A ball nut has to be tied to the plate beneath it so that its turning screw drives a robot's arm. Taking the screw's axis and the nut's flange face as datum, the nut has a 39 mm body, 37 mm long and pointing forward, and a flange with four M5 holes at ±12.5 mm across and ±21.65 mm up; the plate's top is 59 mm below the axis and offers two M5 screws from beneath, ±18 mm across and 17.5 mm ahead of the face. Guide blocks leave 56 mm between them, the arm's ceiling passes 32 mm above the axis, sensors 27.5 mm to its right and 24 to 32 mm up must detect the bracket within 4 mm, a runaway arm can strike the bracket along the axis with 2.9 kN, and the firm builds 100 machines a year with one in each.

The strike sets the foot. At 59 mm above the plate, 2.9 kN makes 171 N m, and the two foot screws resist it at 17.5 mm from the foot's edge. Each then pulls 4.9 kN, about 345 MPa in an M5, which a class 8.8 screw carries. Alone they wouldn't keep the foot from sliding, though: tightened to about 7 kN each, at a friction of 0.15, they hold 2.1 kN of the 2.9, and the foot could shift by up to 0.5 mm in the plate's 5.5 mm holes. So a 6 x 20 mm dowel sits midway between the foot screws, 10 mm in the foot and 10 mm in the plate. Even the full 2.9 kN shears it at only 103 MPa and presses on its hole in the foot at 48 MPa, which steel and 6061 carry. The hole isn't milled with the bracket: it is drilled and reamed from beneath, through the plate, once the nut is aligned and before the plate is mounted. I ask the plate's designer for a 5.8 mm pilot hole there to guide the drill.

I mill the bracket from one block of 6061, 52 mm wide, 35 deep and 88 high. That leaves 2 mm to each guide block, 3 mm under the arm and 1.5 mm to the sensors. One piece avoids a joint between nut and foot. The bore is 39.1 mm, so the nut's flange seats flat on the face, which squares it; the bore centres the nut within 0.05 mm, and the screws only clamp it.

The thinnest place is about 3 mm, between the bore and the flange threads; beside the bore 6.4 mm is left. Those threads are 12 mm deep, as are the two in the foot.

CAD program (CadQuery, mm):

```python
"""Y nut bracket."""

import math
import cadquery as cq

PITCH = {3: 0.5, 4: 0.7, 5: 0.8, 6: 1, 8: 1.25, 12: 1.75, 20: 2.5}  # ISO metric coarse
DOWEL = 6


def grid(xs, ys):
    return [(x, y) for x in xs for y in ys]


def both(half):
    return (-half, half)


DECK_Z = 728
X_Y = 750
EAR_Z = 88
BRIDGE_T = 16
BRIDGE_Z = DECK_Z + EAR_Z + BRIDGE_T
ARM_Z = BRIDGE_Z + 30
Y_AXIS = 29
Y_SHOULDER = 1052
Y_FAR = 614
Y_NUT = 751
Y_BRACKET = 35
Y_BRACKET_SCREWS = grid(both(18), (Y_NUT - Y_BRACKET / 2 - X_Y,))
END_WALL, END_FLOAT = 4, 1  # they enter only the screw's length, which doesn't shape this bracket
Y_SCREW = dict(d=20, lead=20, long=Y_SHOULDER - Y_FAR + END_WALL + END_FLOAT, journal=15, seat=30, end=12, end_long=20, tail=13, body=39, nut=47, flange=62, thick=10, flat=46, circle=50, m=5, bearing=(15, 32, 9), clip=(14.3, 1))


def nut_holes(screw):
    """Across the flange's long side, across its flats."""
    return grid(both(screw["circle"] / 2 * math.cos(math.radians(30))), both(screw["circle"] / 4))


def holes(body, d, plane, points, depth):
    return body.copyWorkplane(plane).pushPoints(points).circle(d / 2).cutBlind(depth)


def tapped(body, m, plane, points, depth):
    """A blind thread; its core is drilled three pitches deeper."""
    body = holes(body, m, plane, points, depth)
    return holes(body, m - PITCH[m], plane, points, depth + 3 * PITCH[m])


def reamed(body, plane, points, depth):
    """A blind dowel hole, H7, with its pilot 1.5 deeper."""
    body = holes(body, DOWEL, plane, points, depth)
    return holes(body, DOWEL - 0.2, plane, points, depth + 1.5)


foot = BRIDGE_Z - ARM_Z - Y_AXIS
back = cq.Workplane("XZ")
under = cq.Workplane("XY", origin=(0, X_Y - Y_NUT, foot))

part = (
    cq.Workplane("XY", origin=(0, -Y_BRACKET, foot))
    .box(2 * 26, Y_BRACKET, 29 - foot, centered=(True, False, False))
    .copyWorkplane(back)
    .circle((Y_SCREW["body"] + 0.1) / 2)
    .cutThruAll()
    # A lead-in of 0.5.
    .faces(">Y")
    .edges("%CIRCLE")
    .chamfer(0.5)
)
part = tapped(part, 5, back, [(v, u) for u, v in nut_holes(Y_SCREW)], 12)
part = tapped(part, 5, under, Y_BRACKET_SCREWS, 12)
part = reamed(part, cq.Workplane("XY", origin=(0, -Y_BRACKET / 2, foot)), [(0, 0)], 10)  # made at assembly, through the plate, once the nut is aligned

result = part
```
